A linear actuator that lifts a cleaning tool needs a pin at each end, and a robot has two such actuators, so 480 pins are used a year. The actuator's eye is 20 mm wide with a 10.3 mm bore and sits midway between two 3 mm steel plates, whose inner faces are 44 mm from the middle. Loose spacer tubes with an 11 mm bore fill the gaps beside the eye. At one end the plates have 10.3 mm holes; at the other they have slots of that width, along which the pin slides 30 mm. The actuator pulls or pushes with 500 N. Beside the end with the holes, battery cases stand 59 mm from the middle on both sides; beside the slotted end of one of the two actuators, brush motors stand 87 mm from the middle on both sides. Spray reaches the pin, and a dealer must be able to take it out.

The eye's bore sets a 10 mm pin. Each plate carries 250 N, and the bending moment at the middle is 250 × (45.5 - 5) = 10.1 N m. That makes 103 MPa, half of what stainless 304 yields at, and the material stands the spray.

Bright bar is already good enough to slide in the slots, so only the ends are worked: cut to 102.6 mm, chamfered 0.6 mm, and given two grooves with an 8 mm root for snap-on clips. The clips are 95.6 mm apart over plates that measure 94 mm outside, which leaves 0.8 mm a side for coating and for free sliding. With a clip at each end, the pin can go in from either side and come out again without force, once any battery or brush motor on that side is out: to leave the plates it needs 150 mm from the middle. Its ends are 7.7 mm clear of the batteries, and still 6.9 mm when it has slid to one side.

The part in build123d (millimetres):

```python
"""Actuator pin. It stands on z 0, so the middle between the plates is at half its length."""

from build123d import *

BASE = (Align.CENTER, Align.CENTER, Align.MIN)
EYE_PIN_D = 10
PIN_CHAMFER = 0.6
ACTUATOR_GRIP = 95.6
CLIPS = {8: (7, 14, 0.9), 10: (8, 16, 1), 16: (12, 23, 1.3)}  # DIN 6799 by shaft: groove, outside, thickness


def clip_groove(shaft):
    return CLIPS[shaft][0], round(CLIPS[shaft][2] + 0.05, 2)


ACTUATOR_PIN_L = ACTUATOR_GRIP + 7


def clip_grooves(diameter, length, grip):
    return [(length - grip) / 2 - clip_groove(diameter)[1], (length + grip) / 2]


diameter = EYE_PIN_D
length = ACTUATOR_PIN_L
grooves = clip_grooves(EYE_PIN_D, ACTUATOR_PIN_L, ACTUATOR_GRIP)
groove = None

root, width = groove or clip_groove(diameter)
with BuildPart() as pin:
    Cylinder(diameter / 2, length, align=BASE)
    chamfer(pin.edges().filter_by(GeomType.CIRCLE), PIN_CHAMFER)
    for z in grooves:
        with BuildSketch(Plane.XY.offset(z)):
            Circle(diameter)
            Circle(root / 2, mode=Mode.SUBTRACT)
        extrude(amount=width, mode=Mode.SUBTRACT)

result = pin.part
```
